Please design the plunger for the two side rams of a lift mast. Each ram has to push 18.6 kN, friction included, on no more than 150 bar. The relief valve opens at 170. The barrel's bore is 50 mm, and the gland will be bored to suit your plunger.

The gland is 71 mm long. With the ram down, the mast head that the plunger pushes on lies 45 mm above the gland's top. The stroke is 1,402 mm, at the end of which the guide piston's upper face meets the gland's lower end. The piston bolts under the plunger with an M12 screw that reaches 26 mm into it, and centres on a 19.95 mm spigot, 5 mm high. Holes in the piston let the oil past, so the pressure acts on the plunger's section only. The mast head is held down by an M12 screw from above that reaches 20 mm into the plunger. Rod seal and wiper slide on over the upper end. Warehouse dust, 400 a year.

Pressure sets the diameter. 18.6 kN at 15 MPa needs 1,240 mm², or 39.7 mm, so 40 mm ground bar fits and runs at 148 bar. The length adds up from the neighbours: 45 + 71 + 1,402 = 1,518 mm.

At the relief pressure the thrust is 21.4 kN. As a pin-ended strut of its full length the rod buckles at about 113 kN, a factor of five.

C45 is stiff, cheap and takes hard chrome, which the seals and the dust call for. The upper end has a 1.5 mm chamfer that runs into a ground 20° lead-in, so the seals slide on without being cut. Below, a reamed 20 mm bore 6 mm deep centres the piston's spigot ahead of the M12 thread. Above, the M12 thread is 24 mm deep for the head's screw.

The model, in build123d:

```python
"""Side ram rod."""

import math
from build123d import *

LEG_TOP = 78
FOOT_T = 25
MAST_Z = LEG_TOP + FOOT_T
MIDDLE_TOP = 2065
MAST_STROKE, FREE_LIFT = 1400, 1450
INNER_FOOT_Z = 185
SHEAVE_D = 88
CROSSHEAD_Z = 1165
CROSSHEAD_H = 100
KEEPER_R = SHEAVE_D / 2 + 3
BASE_H = 45
BASE_SPIGOT = 8
THREAD_H = 25
GLAND_HEAD = 20
GLAND_NOSE = 26
PISTON_H = 22
LEAD_IN = 20
ROD_CHAMFER = 1.5
PILOT_BORE = 20
PILOT_H = 5
CROSSHEAD_SOCKET = 35
GLAND_H = GLAND_NOSE + THREAD_H + GLAND_HEAD
SIDE_RAM = dict(rod=40, bore=50, port=14, way=6.5, foot=MAST_Z, top=2020, tip=MIDDLE_TOP, stroke=MAST_STROKE + 2)
FREE_RAM = dict(rod=60, bore=70, port=18, way=10, foot=INNER_FOOT_Z + FOOT_T, tip=CROSSHEAD_Z + KEEPER_R - CROSSHEAD_H + CROSSHEAD_SOCKET, stroke=FREE_LIFT / 2)
FREE_RAM["top"] = FREE_RAM["foot"] + BASE_H + BASE_SPIGOT + PISTON_H + FREE_RAM["stroke"] + GLAND_H
PITCHES = {3: 0.5, 4: 0.7, 5: 0.8, 6: 1, 8: 1.25, 10: 1.5, 12: 1.75, 16: 2}  # ISO 261 coarse
Y = Vector(0, 1, 0)
Z = Vector(0, 0, 1)
CUT = Mode.SUBTRACT


def outline(corners):
    """A face from corners (u, v) or (u, v, radius); (u, v, None) is a point that an arc passes through."""
    points, marks = [Vector(c[0], c[1]) for c in corners], []
    for k, (p, corner) in enumerate(zip(points, corners)):
        r = corner[2] if len(corner) > 2 else 0
        if not r:
            marks.append((p, r is None))
            continue
        a, b = (points[k - 1] - p).normalized(), (points[(k + 1) % len(points)] - p).normalized()
        half = math.acos(a.dot(b)) / 2
        marks += [(p + a * (r / math.tan(half)), False), (p + (a + b).normalized() * (r / math.sin(half) - r), True), (p + b * (r / math.tan(half)), False)]
    edges = []
    for k, (p, middle) in enumerate(marks):
        q, curved = marks[(k + 1) % len(marks)]
        if middle:
            edges.append(Edge.make_three_point_arc(marks[k - 1][0], p, q))
        elif not curved and (q - p).length > 1e-6:
            edges.append(Edge.make_line(p, q))
    return Face(Wire(edges))


def turned(profile, start=(0, 0, 0), way=Z, mode=Mode.ADD):
    """Revolves corners (diameter, height) or (diameter, height, radius) about the line from start along way."""
    section = Plane.XZ * outline([(p[0] / 2, *p[1:]) for p in profile])
    add(Plane(start, z_dir=way) * Solid.revolve(section, 360, Axis.Z), mode=mode)


JIG = []  # a record of the holes drilled


def drilled(d, spots, way, depth, tap=False, ream=False, blind=False, sink=0, pitch=None):
    """Holes from spots along way. depth is that of the thread, or of the full diameter; sink is a countersink's mouth."""
    pitch = pitch or PITCHES.get(d, 0)
    core = round(d - pitch + 0.01, 1) if tap else d
    deep = depth + 3 * pitch * (tap and blind)
    profile = [(0, 0), *([(sink, 0), (d, (sink - d) / 2)] if sink else [(d, 0)]), (d, depth)]
    profile += [(core, depth), (core, deep)] * (tap and blind) + [(0, deep + 0.3 * core * blind)]
    for spot in spots:
        turned(profile, spot, way, CUT)
        JIG.append(dict(at=Vector(spot), way=Vector(way), d=d, core=core, depth=depth, deep=deep, tap=tap, ream=ream, blind=blind, sink=sink, pitch=pitch))


CROSSHEAD_SCREW_H = 18


def piston_top(ram):
    return ram["top"] - GLAND_H - ram["stroke"]


def lead_in(step):
    """Its length, for a step in diameter."""
    return round(step / 2 / math.tan(math.radians(LEAD_IN)), 1)


def rod_profile(ram):
    """The gland is slid on over the tip, where the chamfer runs on into a ground lead-in."""
    d, length, c, step = ram["rod"], ram["tip"] - piston_top(ram), ROD_CHAMFER, 1.4
    return [(0, 0), (d - 2 * c, 0), (d, c), (d, length - c + step / 2 - lead_in(step)), (d - step, length - c + step / 2), (d - 2 * c, length), (0, length)]


ram = SIDE_RAM

length = ram["tip"] - piston_top(ram)
with BuildPart() as plunger:
    turned(rod_profile(ram))
    drilled(12, [(0, 0, 0)], Z, 30, tap=True, blind=True)
    drilled(PILOT_BORE, [(0, 0, 0)], Z, PILOT_H + 1, ream=True, blind=True)
    if ram is FREE_RAM:
        drilled(8, [(0, -ram["rod"] / 2, length - CROSSHEAD_SCREW_H)], Y, 14, tap=True, blind=True)
    else:
        drilled(12, [(0, 0, length)], -Z, 24, tap=True, blind=True)

result = plunger.part
```
